At the tip of a robotic mower's round nose, this part slides back 6 mm to sense a push, and carries the charging contacts. Measured forward from the nose's centre and up from the ground, the tub's wall stands flat at 244 mm and, beyond x ±77, falls back round a 256 mm radius; it has 7.5 mm holes at x ±70, height 108, through which two switches must be worked, whose levers stand 8.8 mm behind the wall's outside, against 14 mm coil springs fitted 18.5 mm long; two 8 mm studs at x ±36, 234 forward, guide it in a 3 mm gap under the tub's floor at height 91, where 0.6 mm runners at x ±12, 186 to 208 forward, hold it level; side bumpers of 278 mm outside radius adjoin at x ±113, their bottom plates running on behind this part to x ±53, at 232 to 252 mm radius, and the shell begins at 123. The contacts, 10 mm pins with 7 mm necks, seat at x ±50, height 104, 269.5 forward, and each may take 1,320 N when the mower hits a wall; a 5 mm infrared emitter and receiver sit at x ±5, height 105. Outdoors, 10,000 a year.

The part must feel a light push yet pass on 1,320 N a pin, so sensing and stopping are separate. Two plungers with spring seats work the switches. After 6 mm, ribs meet the tub's wall and carry the blow.

Above and below each pin runs a web, 38 mm wide and about 1.4 mm thick at its end. Together they see 1,320 / (2 × 37 × 1.4) = 13 MPa on average. But the pin stands 9 mm outside their middle: if they bear alone, only 28.5 mm of their width presses, and the outer edge sees 2 × 1,320 / (2 × 28.5 × 1.4) = 33 MPa. The pin's own seat is worse: its shoulder covers 37.4 mm², which gives 35 MPa, close to the yield of ASA. Both want a test.

ASA stands the sun, and moulding forms everything at once. The section is a channel with a 2.7 mm face, a top lip and a bottom plate. The plate runs back as a tongue under the floor, and its two slots, 8.6 mm wide, ride on the studs. Their inner ends hold the part against its springs, and they let it rock when only one end is pushed.

CAD program (CadQuery, mm):

```python
"""Middle bumper."""

import math
import cadquery as cq

CORE_DRAFT = 0.6  # of bosses, ribs and pins
FLOOR_Z = 91
TUB_DRAFT = 1
STEP_R = 256
STEP_Y = -244
BUMPER_R, BUMPER_LIP_R, BUMPER_T = 278, 266.5, 2.7
BUMPER_LOW, BUMPER_TOP = 88.1, 122.4
BUMPER_SEAM = 24
SEAM_GAP = 1.2
BUMPER_STROKE = 6
MIDDLE_PLATE_R, TONGUE = 262, [(47, -270), (47, -224), (20, -198)]  # the middle piece's bottom plate, which slides under the floor
STUD_D = 8
SLOT_W = 8.6
MIDDLE_STUD = (36, -234)  # x, y
MIDDLE_BUFFERS = {80: 0, 100: 1.1}
BUFFER_T, BUFFER_Z, BUFFER_L, PIN_WEBS = 1.8, (90, 121), 30, (22, 60)  # a web above and below each charging pin, like the buffers, passes a knock to the tub's wall
PLUNGER_X = 70
PLUNGER_Z = 108
PLUNGER_REACH = 8
SPRING_D = 14
SPRING_WIRE = 0.9
SPRING_FITTED = 18.5
SPIGOT_H = 1.5
PIN_X = 50
PIN_Z = 104
PIN_D = 10
PIN_BOSS_D = 15
PIN_SEAT_Y, PIN_SEAT_T = -269.5, 4.5
PIN_NECK_D = 7
EYE_X, EYE_Z, EYE_SEAT_Y = 5, 105, -268
tan = lambda degrees: math.tan(math.radians(degrees))
sin = lambda degrees: math.sin(math.radians(degrees))
cos = lambda degrees: math.cos(math.radians(degrees))
SIDES = (1, -1)  # the mower's left, its right


def both_sides(points):
    """A half outline that starts on the centre line, with its mirror image before it."""
    return [(-x, y) for x, y in points[:0:-1]] + list(points)


def step_lean(z):
    return (z - FLOOR_Z) * tan(TUB_DRAFT)


def nose_wall():
    """All that lies within the stepped-in wall, round the nose's centre."""
    low, high = FLOOR_Z - 5, FLOOR_Z + 45
    body = cq.Solid.makeCone(STEP_R + step_lean(low), STEP_R + step_lean(high), high - low, cq.Vector(0, 0, low))
    step = cq.Plane(origin=(0, STEP_Y, FLOOR_Z), xDir=(1, 0, 0), normal=(0, 1, tan(TUB_DRAFT)))
    return cq.Workplane(step).rect(600, 600).extrude(600).intersect(cq.Workplane(obj=body))


def plate_top(r):
    """The bottom plate's top falls inward, for the core's draft."""
    return FLOOR_Z - (BUMPER_R - BUMPER_T - r) * tan(CORE_DRAFT + 0.05)


def bumper_channel(plan):
    """Face, top lip and bottom plate, cut to an outline in plan."""
    inner, reach, t = BUMPER_R - BUMPER_T, 190, BUMPER_T - 0.1
    top = lambda r: BUMPER_TOP + (BUMPER_R - r) * tan(CORE_DRAFT + 0.05)
    points = [(reach, BUMPER_LOW), (BUMPER_R, BUMPER_LOW), (BUMPER_R, BUMPER_TOP), (BUMPER_LIP_R, top(BUMPER_LIP_R)), (BUMPER_LIP_R, top(BUMPER_LIP_R) - t),
              (inner, top(inner) - t), (inner, plate_top(inner)), (reach, plate_top(reach))]
    section = (
        cq.Sketch()
        .polygon(points + points[:1])
        .vertices(">X")
        .fillet(2)
        .reset()
        .vertices(cq.selectors.BoxSelector((inner - 0.01, 0, -1), (inner + 0.01, 200, 1)))
        .chamfer(0.5)
        .reset()
    )
    return cq.Workplane("XZ").placeSketch(section).revolve(360, (0, 0), (0, 1)).intersect(plan)


def middle_plan():
    """The slots' inner ends hold it against its springs; they let it rock when only one end is pushed."""
    half, y = BUMPER_R * sin(BUMPER_SEAM) - SEAM_GAP / 2, -BUMPER_R * cos(BUMPER_SEAM)
    end = [(half + 30 * tan(2), y - 30), (half - 30 * tan(2), y + 30)]
    start, stop = (SLOT_W - STUD_D) / 2, BUMPER_STROKE + 1
    base = cq.Workplane("XY", origin=(0, 0, BUMPER_LOW - 1))
    tongue = base.polyline(both_sides([(0, TONGUE[0][1]), *TONGUE])).close().extrude(40)
    slots = (
        base.pushPoints([(s * MIDDLE_STUD[0], MIDDLE_STUD[1] - (start + stop) / 2) for s in SIDES])
        .slot2D(stop - start + SLOT_W, SLOT_W, 90)
        .extrude(40)
    )
    return (
        base.polyline(both_sides([(0, y - 30), *end])).close().extrude(40)
        .cut(base.circle(MIDDLE_PLATE_R).extrude(40))
        .union(tongue)
        .cut(slots)
    )


def along_y(x, z, y0, d0, y1, d1):
    """A round boss, pin or hole along y, with its draft."""
    return cq.Workplane(obj=cq.Solid.makeCone(d0 / 2, d1 / 2, y1 - y0, cq.Vector(x, y0, z), cq.Vector(0, 1, 0)))


face = cq.Workplane("XY", origin=(0, 0, BUMPER_LOW)).circle(BUMPER_R - BUMPER_T / 2).extrude(BUMPER_TOP - BUMPER_LOW)


def web(x, z, wide, high, end=None):
    """A drafted rib that runs from within the face straight back."""
    length = BUMPER_R + end if end else BUMPER_R - math.sqrt(BUMPER_R**2 - x**2) + BUFFER_L
    return cq.Workplane("ZX", origin=(x, -BUMPER_R, z)).rect(high, wide).extrude(length, taper=CORE_DRAFT).intersect(face)


def buffer(x, wall):
    """A rib from plate to lip, whose end meets the wall."""
    thick = BUFFER_T + 2 * (BUMPER_R - math.sqrt(BUMPER_R**2 - x**2)) * tan(CORE_DRAFT)
    return web(x, sum(BUFFER_Z) / 2, thick, BUFFER_Z[1] - BUFFER_Z[0]).cut(wall)


def plunger(x, wall_y):
    """The pin that works a switch, on a cross of ribs that seats and centres the spring."""
    seat = wall_y - SPRING_FITTED
    pin = along_y(x, PLUNGER_Z, 1.5 - math.sqrt(BUMPER_R**2 - x**2), 4.2, wall_y + PLUNGER_REACH, 3.6)
    pin = pin.faces(">Y").edges().fillet(1.6)
    for across, end in ((SPRING_D + 1, seat), (SPRING_D - 2 * SPRING_WIRE - 0.1, seat + SPIGOT_H)):
        pin = pin.union(web(x, PLUNGER_Z, across, BUFFER_T, end)).union(web(x, PLUNGER_Z, BUFFER_T, across, end))
    return pin


wall = lambda gap: nose_wall().translate((0, -BUMPER_STROKE - gap, 0))
back = PIN_SEAT_Y + PIN_SEAT_T
bumper = bumper_channel(middle_plan())
for s in SIDES:
    for x, gap in MIDDLE_BUFFERS.items():
        bumper = bumper.union(buffer(s * x, wall(gap)))
    for way in SIDES:
        pin_web = web(s * sum(PIN_WEBS) / 2, PIN_Z + way * PIN_BOSS_D / 2, PIN_WEBS[1] - PIN_WEBS[0], BUFFER_T + 0.2)
        bumper = bumper.union(pin_web.cut(wall(0)))
    bumper = (
        bumper.union(plunger(s * PLUNGER_X, STEP_Y - step_lean(PLUNGER_Z)))
        .union(along_y(s * PIN_X, PIN_Z, -BUMPER_R, PIN_BOSS_D + 0.3, back, PIN_BOSS_D).intersect(face))
        .union(along_y(s * EYE_X, EYE_Z, 1 - BUMPER_R, 8.6, EYE_SEAT_Y, 8.4))
        .cut(along_y(s * PIN_X, PIN_Z, -BUMPER_R, PIN_D + 0.3, PIN_SEAT_Y, PIN_D + 0.1))
        .cut(along_y(s * PIN_X, PIN_Z, PIN_SEAT_Y - 1, PIN_NECK_D + 0.26, back + 1, PIN_NECK_D + 0.12))
        .cut(along_y(s * EYE_X, EYE_Z, -1 - BUMPER_R, 4.88, EYE_SEAT_Y + 1, 5.18))
    )

result = bumper
```
